This piece bolts a small robot's torso to one of its two hand-posed legs, in a classroom; 100 a year are wanted. Measured from the hip axis, the torso's flat floor rests 18 mm above, with four M5 screws at 25 mm to either side and 30 mm ahead and behind, around a recess 52 mm wide, 48 mm front to back and 6 mm deep, and the torso's side lies 35 mm outboard. The thigh comes up from below with two ears 25.5 mm apart, 50 mm over all and rounded to 23 mm about the axis, which swing at least 36° both ways on a 9.7 mm pin and are pressed inward with 150 N each to hold 0.35 N m, while the torso puts 30 N on the plate at proof load and a hand may push it sideways with 100 N.

The ears reach 23 mm above the axis and the torso's floor sits at 18, so they have to pass through the plate into the recess. I cut two slots that clear them by 0.8 mm and end the swing at 45°. Screw heads under the plate stop it at about 37°, only about 1° past the 36° asked.

The slab is 70 × 80 × 8 mm, which puts the centre of every 5.3 mm screw hole 10 mm from the edges and the side flush with the torso. Between the slots the lug rises through it, 24.5 mm wide. Its round end stands 5 mm above the seat, inside the 6 mm recess.

Friction rings of 28 to 37 mm diameter on the lug's faces hold 2 × 150 × 0.3 × 0.01625 = 1.5 N m at a friction of 0.3.

It is printed in PETG on its rear edge, so that the seat and both rings stand upright, away from support. The pin's bore is drilled to 10 mm.

The part in CadQuery (millimetres):

```python
"""Hip plate. Mounting plate whose hip lug rises through it as a low pad. Origin on the hip axis."""

import cadquery as cq

HEIGHT = 165  # soles to the pads on the hip plates
ANKLE_Z = 35
SHIN_L = 60  # ankle to knee
THIGH_L = 50  # knee to hip
KNEE_Z = ANKLE_Z + SHIN_L
HIP_Z = KNEE_Z + THIGH_L
LUG_W = 24.5
GAP = 0.5  # beside each lug
EAR_GAP = 0.8  # round each ear of a fork
BEVEL = 2  # outer edges of the cheeks and rims of the lugs
LEAD_IN = 0.5  # mouths of the forks and of the lugs' bores, and tips of the pins
HIP_SWING = 45  # each way, to the ends of the slots (37 with M5 heads under the plate)
LAND_BORE = 28
LAND_D = 37
LAND_PLAY = 0.05  # at each cheek until the screw is tightened
LAND_H = GAP - LAND_PLAY
BORE = 10  # through cheeks and lug
THIGH_W = 50
THIGH_R = 23
PLATE_W = 70
PLATE_D = 80
PLATE_T = 8
PLATE_BEVEL = 1.2
PAD_H = 2
PAD_TOP = HEIGHT - HIP_Z
PLATE_TOP = PAD_TOP - PAD_H
MOUNT_D = 5.3  # ISO 273 fine clearance for the M5 screws into the torso
MOUNT_X = 50
MOUNT_Y = 60
ON_FLOOR = (True, True, False)


def cheek_section(width, radius):
    """The section through one ear of a fork, with its side play: x along the pin, y outward from it."""
    inner, outer = LUG_W / 2, width / 2 + EAR_GAP
    return [(inner, 0), (outer, 0), (outer, radius - BEVEL), (outer - BEVEL, radius), (inner, radius)]


def ear_room(width, radius, swing):
    """The room that an upright fork's two ears sweep about the x axis; its ends are the hinge's stops."""
    stop = (
        cq.Workplane("XY")
        .transformed(rotate=(-swing, 0, 0))
        .polyline(cheek_section(width, radius))
        .close()
        .extrude(radius)
    )
    return (
        cq.Workplane("XY")
        .polyline(cheek_section(width, radius + EAR_GAP))
        .close()
        .revolve(360, (0, 0, 0), (1, 0, 0))
        .union(stop)
        .union(stop.mirror("XZ"))
        .mirror("YZ", union=True)
    )


def lug_bore():
    """A lug's running bore along x, with a lead-in at each mouth."""
    face, bore = LUG_W / 2, BORE / 2
    return (
        cq.Workplane("XY")
        .polyline([(-face, 0), (face, 0), (face, bore + LEAD_IN), (face - LEAD_IN, bore),
                   (LEAD_IN - face, bore), (-face, bore + LEAD_IN)])
        .close()
        .revolve(360, (0, 0, 0), (1, 0, 0))
    )


def lands():
    """The friction lands on both faces of a lug, about the x axis; their 45 degree edges lead the fork on."""
    face, inner, outer = LUG_W / 2, LAND_BORE / 2, LAND_D / 2
    return (
        cq.Workplane("XY")
        .polyline([(face, inner - LAND_H), (face + LAND_H, inner),
                   (face + LAND_H, outer), (face, outer + LAND_H)])
        .close()
        .revolve(360, (0, 0, 0), (1, 0, 0))
        .mirror("YZ", union=True)
    )


def lug_barrel(radius):
    """The round end of a lug about the x axis, with bevelled rims."""
    return cq.Workplane("YZ").cylinder(LUG_W, radius).edges("%CIRCLE").chamfer(BEVEL)


plate = (
    cq.Workplane("XY", origin=(0, 0, PLATE_TOP - PLATE_T))
    .box(PLATE_W, PLATE_D, PLATE_T, centered=ON_FLOOR)
    .edges()
    .chamfer(PLATE_BEVEL)
    .faces(">Z")
    .workplane(origin=(0, 0, PLATE_TOP))
    .rarray(MOUNT_X, MOUNT_Y, 2, 2)
    .hole(MOUNT_D)
)
# The thigh's ears come up through two close slots
plate = plate.cut(ear_room(THIGH_W, THIGH_R, HIP_SWING).rotate((0, 0, 0), (1, 0, 0), 180))
plate = (
    plate
    .union(cq.Workplane("XY").box(LUG_W, 2 * THIGH_R, PAD_TOP, centered=ON_FLOOR))
    .union(lug_barrel(THIGH_R))
    .union(lands())
    .cut(lug_bore())
)

result = plate
```
